Closes the top of a pool cleaner's tub round a lift-out filter basket. Datum: pump axis; front is -y; z above the underside of the tracks.

- Tub: top edge at z 185, outside 289.6 x 287.6 mm, corners 41.8 mm, wall 2.6 mm. Screw bosses for 4.2 mm screws at (±56, ±148.5).
- Tub uprights, 44.4 mm wide, pass at both sides, centred on y 0.
- Below each upright a track frame's collar, 35.8 mm across, stands in a hole in the tub's wall, centred at y 0, z 166. It ends at x ±142.5.
- Basket: outside at z 196 is x ±110, y -84 to 113, tapering downward. Its rim rests at z 196. A front tray, x ±108 and forward to y -132, rests at z 187.6.
- Four posts, 6.2 mm across, hang from that tray to z 180.7 at x ±28 and ±84, y -124.
- Inlet duct: ends under the deck at z 185, outside 207.4 x 29.4 mm, bore 203 x 25 mm, centred at y -103. From there down it leans rearward by about 10 degrees. The deck holds it down.
- A 9 mm cable passes upright at (137.3, -12) and must go in sideways.
- Load: basket, lid and wet debris, 1.6 kg. Pool water.
- 30,000 a year.

One ABS moulding does the job: a 2.6 mm plate on the tub's edge, parted flat under the plate.

- A skirt 3 mm deep drops inside the tub wall with 0.3 mm of play. It locates the deck and stiffens the tub's open edge. A gap of 24 mm in the middle of both sides keeps it clear of the track frames' collars.
- The plate's top is at z 187.6, where the basket's front tray rests. A drafted rim, 2.2 mm thick at its foot, rises to z 196 and carries the basket all round, so 1.6 kg is a light load. It encloses both the well and the duct's mouth.
- The well is about 222 x 199 mm and widens upward by 1 degree, which guides the basket in.
- Under the plate a low wall, 2.5 mm deep, surrounds the duct's end with 0.6 mm of clearance at the plate, and 1 mm behind the duct. The duct leans, so 0.6 mm there would shrink to 0.2 mm at the wall's lower edge, less than the skirt's play of 0.3 mm. The wall's rear is therefore cut back by 0.4 mm on the inside, which keeps 0.6 mm at its lower edge and leaves it 1.8 mm thick. The plate overlaps the duct's wall and so holds it down.
- Four 8 mm holes clear the hanging posts.
- Side notches of 45 mm pass the uprights, and an open notch of 9.4 mm takes the cable without threading it.
- Small ears carry the 4.6 mm screw holes beyond the plate's edge.

The part in build123d (millimetres):

```python
"""Deck. It closes the well round the basket, and holds the duct down"""

import math
from build123d import *

WALL, THIN, DRAFT, PLAY = 2.6, 2.2, 0.6, 0.3
CLEAR = {2.9: 3.2, 3.5: 3.9, 4.2: 4.6, 3: 3.4, 4: 4.5}
THIN_CORNER = 0.8
ROOT = 0.5
SIDES = (-1, 1)
BELLY_Z = 15
TUB_TOP = 185
TUB_X = 143
TUB_Y = 142
TUB_CORNER = 40
UPSTAND_Y = 21.8
INLET_W, INLET_Y, INLET_D = 212, -52, 29
DUCT_WALL, FLOOR_Z, DECK_TOP, SEAT_Z = 2.2, BELLY_Z + WALL, TUB_TOP + WALL, 196
DUCT = [(FLOOR_Z, INLET_Y, INLET_W, INLET_D), (62, -81, 200, 22), (TUB_TOP, -103, 203, 25)]  # z, y, clear width and depth
DECK_SCREWS = [(sx * 56, sy * 148.5) for sy in SIDES for sx in SIDES]
BASKET_MOUTH = (108, -82, 111)
FLAP_Y = (-129, -88)
STRIP_Y = -124
STRIP_HOLES = (-84, -28, 28, 84)
FLAP_SCREWS = [(x, STRIP_Y) for x in STRIP_HOLES]
CABLE_D = 9
CABLE_AT = (134.5, -12)
DECK_CABLE_X = 137.3


def tan(degrees):
    return math.tan(math.radians(degrees))


def outline(corners, inset=0.0, z=0.0):
    """A closed wire through corners (x, y) or (x, y, radius), moved inward by inset."""
    points = [Vector(c[0], c[1], z) for c in corners]
    hand = math.copysign(1, sum(p.cross(q).Z for p, q in zip(points, points[1:] + points[:1])))
    turns = []
    for k, (corner, p) in enumerate(zip(corners, points)):
        a, b = (p - points[k - 1]).normalized(), (points[(k + 1) % len(points)] - p).normalized()
        p = p + Vector(0, 0, hand).cross(a + b) * (inset / (1 + a.dot(b)))
        if len(corner) > 2:
            radius, half = max(corner[2] - inset * math.copysign(1, hand * a.cross(b).Z), 0.2), math.acos(a.dot(b)) / 2
            turns.append((p - a * radius * math.tan(half), p + (b - a).normalized() * radius * (1 / math.cos(half) - 1), p + b * radius * math.tan(half)))
        else:
            turns.append((p,))
    edges = []
    for turn, following in zip(turns, turns[1:] + turns[:1]):
        if len(turn) > 1:
            edges.append(Edge.make_three_point_arc(*turn))
        edges.append(Edge.make_line(turn[-1], following[0]))
    return Wire(edges)


def span(x0, x1, y0, y1, radius=0):
    return [(x, y, radius) if radius else (x, y) for x, y in ((x0, y0), (x1, y0), (x1, y1), (x0, y1))]


def rect(width, depth, radius=0, at=(0, 0)):
    return span(at[0] - width / 2, at[0] + width / 2, at[1] - depth / 2, at[1] + depth / 2, radius)


def prism(corners, z0, z1, draft=0.0, inset=0.0):
    """An outline drawn from z0 to z1; it narrows on the way by the draft angle."""
    if not draft:
        return Solid.extrude(Face(outline(corners, inset, z0)), (0, 0, z1 - z0))
    return Solid.make_loft([outline(corners, inset, z0), outline(corners, inset + abs(z1 - z0) * tan(draft), z1)], ruled=True)


def turned(profile, angle=360):
    """An outline (radius, z) revolved about z."""
    return Solid.revolve(Plane.XZ * Face(outline(profile)), angle, Axis.Z)


def rod(d, z0, z1, draft=0.0, at=(0, 0)):
    return Pos(*at) * turned([(0, z0), (d / 2, z0), (d / 2 - abs(z1 - z0) * tan(draft), z1), (0, z1)])


def cut(*tools):
    add(list(tools), mode=Mode.SUBTRACT)


def inside_corners(part, z=None, longer=0):
    """The edges along which two faces meet in a sharp inside corner: all that are longer than that, or those that lie level at z."""
    sides = {}
    for face in part.faces():
        for edge in face.edges():
            sides.setdefault(edge, []).append(face)
    corners = ShapeList()
    for edge, faces in sides.items():
        if len(faces) == 2 and edge.length > longer and (z is None or all(abs((edge @ t).Z - z) < 0.01 for t in (0, 0.5, 1))):
            a, b = (face.normal_at(edge @ 0.5) for face in faces)
            if a.cross(b).dot(edge % 0.5) < -0.7:
                corners.append(edge)
    return corners


TUB_PLAN = rect(2 * TUB_X, 2 * TUB_Y, TUB_CORNER)


def tub_side(z):
    return TUB_X + (z - BELLY_Z) * tan(DRAFT)


def duct_section(row, grow=0.0):
    z, y, width, depth = row
    return rect(width + 2 * grow, depth + 2 * grow, 4 + grow, (0, y))


WELL = span(-BASKET_MOUTH[0] - 3, BASKET_MOUTH[0] + 3, BASKET_MOUTH[1] - 3, BASKET_MOUTH[2] + 3, 9)
WELL_RIM = [(x, y if y > 0 else FLAP_Y[0] - 5.3, r) for x, y, r in WELL]

rim, throat = tub_side(TUB_TOP) - TUB_X, duct_section(DUCT[2])
with BuildPart() as deck:
    add(prism(TUB_PLAN, TUB_TOP, DECK_TOP, inset=-rim))
    add([prism(rect(12, 16, 5, (x, y - math.copysign(3, y))), TUB_TOP, DECK_TOP) for x, y in DECK_SCREWS])
    add(prism(TUB_PLAN, TUB_TOP, TUB_TOP - 3, 2, WALL + PLAY - rim))
    cut(prism(TUB_PLAN, TUB_TOP - 3, TUB_TOP, 2, WALL + PLAY - rim + 1.8))
    add(prism(duct_section(DUCT[2], 5), TUB_TOP, TUB_TOP - 2.5))
    z, y, width, depth = DUCT[2]
    lean = 0.4  # more room behind the duct, which leans rearward on its way down
    cut(prism(duct_section((z, y + lean / 2, width, depth + lean), DUCT_WALL + 0.6), TUB_TOP - 3, TUB_TOP))
    add(prism(WELL_RIM, DECK_TOP, SEAT_Z, 1, -THIN - 0.2))
    cut(prism(WELL_RIM, DECK_TOP, SEAT_Z, -1, -0.2))
    fillet(inside_corners(deck.part, DECK_TOP), THIN_CORNER)
    fillet(inside_corners(deck.part, TUB_TOP), ROOT)
    cut(prism(WELL, TUB_TOP - 3, SEAT_Z, -1, (DECK_TOP - TUB_TOP + 3) * tan(1) - 0.2), prism(throat, TUB_TOP, DECK_TOP), *[rod(8, TUB_TOP - 3, DECK_TOP, at=at) for at in FLAP_SCREWS])
    cut(*[prism(rect(12, 2 * UPSTAND_Y + 1.4, at=(s * (tub_side(TUB_TOP) - WALL + 5.6), 0)), TUB_TOP, DECK_TOP) for s in SIDES])
    cut(*[prism(rect(12, 24, at=(s * 144, 0)), TUB_TOP - 4, TUB_TOP) for s in SIDES])
    cut(*[rod(CLEAR[4.2], TUB_TOP, DECK_TOP, at=at) for at in DECK_SCREWS])
    cut(prism(rect(20, CABLE_D + 0.4, CABLE_D / 2, (DECK_CABLE_X - CABLE_D / 2 + 9.8, CABLE_AT[1])), TUB_TOP - 4, DECK_TOP))  # an open notch for the cable

result = deck.part
```
